Please design the cover for the rear end of a spring balancer on a robot arm. Take the balancer's axis as datum. The flat iron end wall has a 20 mm bore on the axis, three open 6.6 mm holes on a 56 mm circle, and three M6 threads on a 104 mm circle, at 60, 180 and 300°.

A 20 mm guide rod slides into the bore from outside and ends flush with the wall. It has an M10 thread in its end, and the cover must hold it there. The rod weighs 0.6 kg, and sliding friction pulls it along the axis with up to 100 N either way.

The cover should keep dust out of the three open holes and come off with hand tools, because fitters use the M6 threads for jacking. The wall is flat to a diameter of 240 mm. We build 300 balancers a year, for dusty halls.

The cover is a flat plate: an 80 mm disc with three rounded lobes. The disc reaches 8.7 mm past the open holes and so closes them. The lobes reach out to the M6 threads and leave 9.7 mm of steel round each 6.6 mm hole. An 11 mm hole in the middle takes the M10 screw that holds the guide rod.

Thickness is 6 mm. If the 100 N pull is shared by three lobes, each bends with 33 N × 52 mm = 1.7 N m. On a 26 × 6 section that is about 11 MPa, so S235 will do.

Laser cutting gives outline and holes in one pass without a tool, and the inner corners between disc and lobes are rounded by 10 mm. Paint protects it.

The part in build123d (millimetres):

```python
"""End cover."""

import math
from build123d import *

CLEAR = {3: 3.4, 4: 4.5, 5: 5.5, 6: 6.6, 8: 9, 10: 11, 12: 13.5, 16: 17.5, 20: 22}


def ring(d, count, start=0):
    return [(d / 2 * math.cos(math.radians(start + 360 * k / count)), d / 2 * math.sin(math.radians(start + 360 * k / count))) for k in range(count)]


COVER_T = 6
END_COVER_SCREWS = ring(104, 3, 180)

with BuildPart() as cover:
    with BuildSketch():
        Circle(40)
        with PolarLocations(26, 3, 180):
            SlotCenterToCenter(52, 26)
        fillet([v for v in vertices() if abs(math.hypot(v.X, v.Y) - 40) < 0.01 and abs(v.Y) > 1], 10)
        with Locations(*END_COVER_SCREWS):
            Circle(CLEAR[6] / 2, mode=Mode.SUBTRACT)
        Circle(CLEAR[10] / 2, mode=Mode.SUBTRACT)
    extrude(amount=COVER_T)

result = cover.part
```
